When a drone lowers a de-icing robot on to a power line, a plate on each side of the slot must lead the line up into it; the same plate carries the middle of a clamp shaft. Sizes are from the line's axis, outward and up. The deck's underside is at +18, with 3.4 mm holes at 44 and 68 mm out and 2.5 mm dowel holes at 52 and 76. A side tie lies against the plate at 80 mm out, with 3.4 mm holes at heights -104 and -136. The shaft's bush, 14 mm outside, sits at 57 out and -20, and loads the plate with about 600 N downward. A plastic wear strip with 3.4 mm holes at 36 out and heights +4, -60 and -125 covers the slot edge, which must stay 30 mm clear of the axis. We need 240 a year for wet, icy service.

One flat plate standing square to the line can reach the deck, tie, shaft and slot together. It is laser cut from 6 mm 6061, then bored and tapped.

The thickness comes from the edges: M3 threads run into the top and outer edges, and 6 mm leaves 1.5 mm beside each. It also gives the bush 6 mm of length, so 600 N on a 12 mm shaft presses with 600 / (12 × 6) = 8 MPa.

The inner edge runs straight down at 30 mm from the axis to -140, then slopes out to a tip 74 mm from it. That slope steers a line that arrives off centre. Two 22 × 40 mm windows lighten the web and leave 13 mm beside the slot for the wear strip's screws and 15 mm beside the tie. The bush seat is reamed, and two dowel holes in the top edge fix the plate's place, so that the shaft's bushes line up.

The part in build123d (millimetres):

```python
"""Guide plate. Funnels the line up into the slot, and carries the middle of the clamp shaft."""

from build123d import *

PITCH = {3: 0.5, 4: 0.7, 5: 0.8, 6: 1.0, 8: 1.25}
LEAD_IN = 0.4
SLOT_X = 30
FUNNEL_H = -147
POST_OUT = 80
TRUSS_H = -120
TRUSS_TALL = 48
TRUSS_SCREW_H = (TRUSS_H - 16, TRUSS_H + 16)
GUIDE_T = 6
GUIDE_TIP = (72, -172)
GUIDE_SCREW_X = (44, 68)
LINER_SCREWS = [(36, 4), (36, -60), (36, -125)]
DECK_H = 18
DOWEL_D = 2.5
DOWEL_DEPTH = 6
GUIDE_DOWEL_X = (52, 76)
PIVOT_X = 57
PIVOT_H = -20
BUSH_D = 14
X, Y, Z = Vector(1, 0, 0), Vector(0, 1, 0), Vector(0, 0, 1)
STANDING = (Align.CENTER, Align.CENTER, Align.MIN)


def outline(*corners):
    """A polygon; a third number rounds that corner."""
    with BuildSketch() as shape:
        Polygon(*[c[:2] for c in corners], align=None)
        for x, y, radius in (c for c in corners if len(c) == 3):
            fillet(shape.vertices().sort_by_distance((x, y, 0))[0], radius)
    return shape.sketch


def rounds(centres, d):
    """Round holes in the open sketch."""
    with Locations(*centres):
        Circle(d / 2, mode=Mode.SUBTRACT)


def rod(starts, way, d, length, mode=Mode.ADD):
    with Locations(*[Plane(origin=p, z_dir=way) for p in starts]):
        Cylinder(d / 2, length, align=STANDING, mode=mode)


def countersink(mouths, way, d, across):
    with Locations(*[Plane(origin=p, z_dir=way) for p in mouths]):
        Cone(across / 2, d / 2, (across - d) / 2, align=STANDING, mode=Mode.SUBTRACT)


def bore(mouths, way, d, depth, mouth=None):
    """Holes from each mouth along way, countersunk to the diameter mouth."""
    rod(mouths, way, d, depth, Mode.SUBTRACT)
    if mouth:
        countersink(mouths, way, d, mouth)


def seat(mouths, way, d, depth):
    """A reamed or bored seat with its lead-in."""
    bore(mouths, way, d, depth, d + 2 * LEAD_IN)


def tap(mouths, way, size, depth):
    """A blind thread, drilled three pitches deeper."""
    bore(mouths, way, size, depth)
    bore(mouths, way, size - PITCH[size], depth + 3 * PITCH[size])


tip_x, tip_h = GUIDE_TIP
with BuildPart() as plate:
    with BuildSketch():
        add(outline((SLOT_X, DECK_H, 2), (SLOT_X, FUNNEL_H + 7, 8), (tip_x + 2, tip_h - 2, 3), (tip_x + 2, TRUSS_H - TRUSS_TALL / 2 + 2, 3),
                    (POST_OUT, TRUSS_H - TRUSS_TALL / 2 + 3, 1), (POST_OUT, DECK_H, 2)))
        for h in (-62, -112):
            with Locations((54, h)):
                RectangleRounded(22, 40, 6, mode=Mode.SUBTRACT)
        rounds(LINER_SCREWS, 3)
    extrude(amount=GUIDE_T / 2, both=True)
    seat([(PIVOT_X, PIVOT_H, GUIDE_T / 2)], -Z, BUSH_D, GUIDE_T)
    tap([(x, DECK_H, 0) for x in GUIDE_SCREW_X], -Y, 3, 8)
    bore([(x, DECK_H, 0) for x in GUIDE_DOWEL_X], -Y, DOWEL_D, DOWEL_DEPTH)
    tap([(POST_OUT, h, 0) for h in TRUSS_SCREW_H], -X, 3, 8)

result = plate.part
```
